- Swinging gear case that carries a robot's right drive wheel and its motor.
- Datum: pivot axis, which is also the motor's; X to the wheel axle, Z outward from the motor's face.
- Motor: 24.4 × 31 mm on the −Z side, 6.4 mm boss, M2.5 screws 8.5 mm above and below.
- Gear pins 2 mm, at X 18.6 and 41.7; axle bush 6 × 10 × 10 at X 65.3.
- Gears there are 31, 37 and 38 mm across, from Z 2.2 to 12.2. A screwed cover closes at Z 12.4 and carries the outer pivot, 6 mm in diameter.
- Wheel: 70 mm, from Z −21.5 to −1.5. It is hollow toward the arm, 57.6 mm across, with its hub from Z −8.2 and its ribs from Z −12.5 inward.
- Housing: 28.3 mm pivot bore from Z −27 to −25; outer wall at Z 16.9; a stop for a 27° drop, 32 mm above the pivot.
- Drop switch: the arm presses its lever in the last 3° of the drop. The lever comes from the −Z side and ends at Z −3.7, 28 to 31 mm above the pivot.
- Spring of 0.9 mm wire: pulls 19 N toward +X, 33 mm above the pivot at Z 7.5.
- Wheel load 18 N, peak torque 0.8 N m. Dust, hair.
- 60,000 a year.

One ABS moulding serves as gear case, motor mount, pivot and spring lever, so the shaft distances all come from one mould. The case follows the gears with about 1 mm of air. Its floor is 2 mm thick and its walls about 1.7 mm.

A tube round the motor ends in a 28 mm journal, so the arm swings about the motor's own axis. The bush sits in a boss that reaches 8 mm toward the wheel, which shortens the wheel's overhang.

A horn 40 mm high meets the stop, carries the spring's peg and reaches to Z −6 for the drop switch's lever. At its root 19 N × 20 mm on a section of 9 × 4 mm gives about 16 MPa, and a web beside it lowers that. The peg ends 0.7 mm from the housing's wall. The tube's shoulder, at Z −24.9, lets the arm slide only 0.1 mm inward before it meets the housing. The gap then grows to 0.8 mm, too narrow for the spring's 0.9 mm wire. With the shoulder at Z −24.5 the arm could slide 0.5 mm, the gap would grow to 1.2 mm, and the hook could slip off. Three bosses take the cover's screws.

CAD program (CadQuery, mm):

```python
"""Right wheel arm, in the brief's datum. Up is -Y, leaning 5 degrees toward +X, since X climbs by that much to the axle."""

import math
import cadquery as cq

WALL = 2
DRAFT = 0.6
INSIDE_R = 1
THIN_INSIDE_R = 0.8
SMALL_PILOT = 1.7
SMALL_BOSS = 4.8
SMALL_LONG = 6.5
MOTOR_CLEAR = 2.8
MOTOR_SEAT = 1.5
MOTOR_HEAD = 5.4
PIN_D = 2
PIN_GRIP = 0.03
BUSH_GRIP = 0.11
GATE_RING, GATE_SCAR = (1.7, 3.6), 0.5  # groove in a thrust face, for the scar of a gear's gate
WHEEL_TRAIN = [(0.6, 12, 50), (0.7, 14, 52), (0.8, 13, 46)]  # module, pinion, wheel: 54.8 to 1
ARM_X = 129
ARM_RISE = 5
ARM_DEEP = 12.4
ARM_RADII = (13.5, 18.1, 21.4, 21.7)
ARM_EARS = [(7, 17.6), (7, -17.6), (88.4, 0)]
JOURNAL_D = 28
BUSH = (6, 10, 10)
HORN = (3, 7)
HORN_TOP = 40
HORN_WEB = 10
HOOK_R = 33
HOOK_D = 5
HOOD = (102, 148, -83, 39)
WHEEL_MOTOR = (24.4, 31, 7.5, 8.5)
MOTOR_BOSS = 6.4
sin, cos, tan = (lambda a, f=f: f(math.radians(a)) for f in (math.sin, math.cos, math.tan))


def polar(radius, angle, centre=(0, 0)):
    return centre[0] + radius * cos(angle), centre[1] + radius * sin(angle)


def shafts(train):
    """Where the shafts of a gear train stand along its line, from the motor on."""
    return [sum(m * (a + b) / 2 for m, a, b in train[:k]) for k in range(len(train) + 1)]


ARM_SHAFTS = shafts(WHEEL_TRAIN)


def arm_plan(plane, grow=0):
    """The outline that wraps the circles round the shafts, moved outward by grow."""
    xs, rs = ARM_SHAFTS, [r + grow for r in ARM_RADII]
    a, b, c = [math.degrees(math.acos((rs[k] - rs[k + 1]) / (xs[k + 1] - xs[k]))) for k in range(3)]
    on = lambda k, angle: polar(rs[k], angle, (xs[k], 0))
    plan = cq.Workplane(plane).moveTo(*on(1, a))
    for k, start, end in [(0, a, 360 - a), (1, -a, -b), (2, -b, -c), (3, -c, c), (2, c, b), (1, b, a)]:
        plan = plan.lineTo(*on(k, start)).threePointArc(on(k, (start + end) / 2), on(k, end))
    return plan.close()


def cone(at, d, z0, z1, draft=DRAFT):
    """A round pad of diameter d at z0, drawn out to z1 and narrowing on the way."""
    height = abs(z1 - z0)
    solid = cq.Solid.makeCone(d / 2, d / 2 - height * tan(draft), height, cq.Vector(at[0], at[1], z0), cq.Vector(0, 0, z1 - z0))
    return cq.Workplane(obj=solid)


def seat(at, d, z0, z1):
    """A cored hole with draft from its mouth z0; d holds at half its depth."""
    return cone(at, d + abs(z1 - z0) * tan(DRAFT), z0, z1)


def cylinders(places, d, z0, z1):
    return cq.Workplane("XY", origin=(0, 0, z0)).pushPoints(places).circle(d / 2).extrude(z1 - z0)


# looks down, with y along the horn
UPRIGHT = cq.Plane(origin=(0, 0, 0), xDir=(cos(ARM_RISE), sin(ARM_RISE), 0), normal=(0, 0, -1))
HOOK = UPRIGHT.toWorldCoords((sum(HORN) / 2, HOOK_R)).toTuple()[:2]


def horn_plan():
    return (
        cq.Workplane(UPRIGHT)
        .moveTo(sum(HORN) / 2, (12 + HORN_TOP) / 2)
        .rect(HORN[1] - HORN[0] - 2, HORN_TOP - 12 - 2)
        .offset2D(1)
    )


def make_right_wheel_arm():
    pins, axle, tube = [(x, 0) for x in ARM_SHAFTS[1:3]], (ARM_SHAFTS[3], 0), HOOD[0] + WALL + 0.1 - ARM_X
    screws = [(0, WHEEL_MOTOR[3]), (0, -WHEEL_MOTOR[3])]

    # tray for the gears
    mouth = cq.Plane(origin=(0, 0, ARM_DEEP), xDir=(1, 0, 0), normal=(0, 0, -1))
    cavity = arm_plan(mouth, -1.65).extrude(ARM_DEEP - WALL, taper=0.8).edges("<Z").fillet(THIN_INSIDE_R)
    arm = arm_plan(cq.Plane.XY(), 0.05).extrude(ARM_DEEP, taper=0.8).cut(cavity)
    for ear in ARM_EARS:
        arm = arm.union(cone(ear, SMALL_BOSS + 2 * ARM_DEEP * tan(DRAFT), 0, ARM_DEEP))
        arm = arm.cut(seat(ear, SMALL_PILOT, ARM_DEEP, ARM_DEEP - SMALL_LONG))

    # motor tube, whose end is the inner pivot; its shoulder runs close to the housing's wall, so that the arm can't slide in and free the spring's hook
    arm = (
        arm.union(cone((0, 0), JOURNAL_D + 2.4, 0, tube))
        .union(cone((0, 0), JOURNAL_D, tube, tube - 2.8, 0.8))
        .union(cylinders([(0, 0)], JOURNAL_D + 2.4, 0, 1))
    )

    # horn, its web and the hook
    web = (
        cq.Workplane(UPRIGHT)
        .polyline([(-HORN_WEB, 8), (HORN[1] - 1, 8), (HORN[1] - 1, HORN_TOP - 1), (HORN[0], HORN_TOP - 1)])
        .close()
        .extrude(-WALL)
    )
    arm = (
        arm.union(horn_plan().extrude(-3))
        .union(horn_plan().extrude(6, taper=DRAFT))
        .union(web)
        .union(cone(HOOK, HOOK_D + 0.1, 0, HOOD[1] - WALL - 0.8 - ARM_X))  # ends near the housing's wall, to keep the spring's hook on
    )

    # room for the motor
    arm = arm.cut(cone((0, 0), WHEEL_MOTOR[0] + 0.9, tube - 2.8, 0).edges(">Z").fillet(THIN_INSIDE_R))

    # axle's bush
    arm = (
        arm.union(cone(axle, BUSH[1] + 4.2, 0, WALL - BUSH[2]))
        .edges(cq.selectors.NearestToPointSelector((axle[0], axle[1], 0)))
        .fillet(INSIDE_R)
        .cut(seat(axle, BUSH[1] - BUSH_GRIP, WALL - BUSH[2], WALL))
    )

    # gear pins
    groove = (
        cq.Workplane("XY", origin=(pins[1][0], pins[1][1], WALL - GATE_SCAR))
        .circle(GATE_RING[1])
        .circle(GATE_RING[0])
        .extrude(GATE_SCAR)
    )
    arm = (
        arm.union(cylinders(pins, 5, -3, 0))
        .cut(cylinders(pins, PIN_D - PIN_GRIP, -2, WALL))
        .cut(groove)
    )

    # motor's boss and screws
    return (
        arm.cut(cylinders([(0, 0)], MOTOR_BOSS + 0.1, 0, WALL))
        .cut(cylinders(screws, MOTOR_CLEAR, 0, WALL))
        .cut(cylinders(screws, MOTOR_HEAD, MOTOR_SEAT, WALL))
    )


result = make_right_wheel_arm()
```
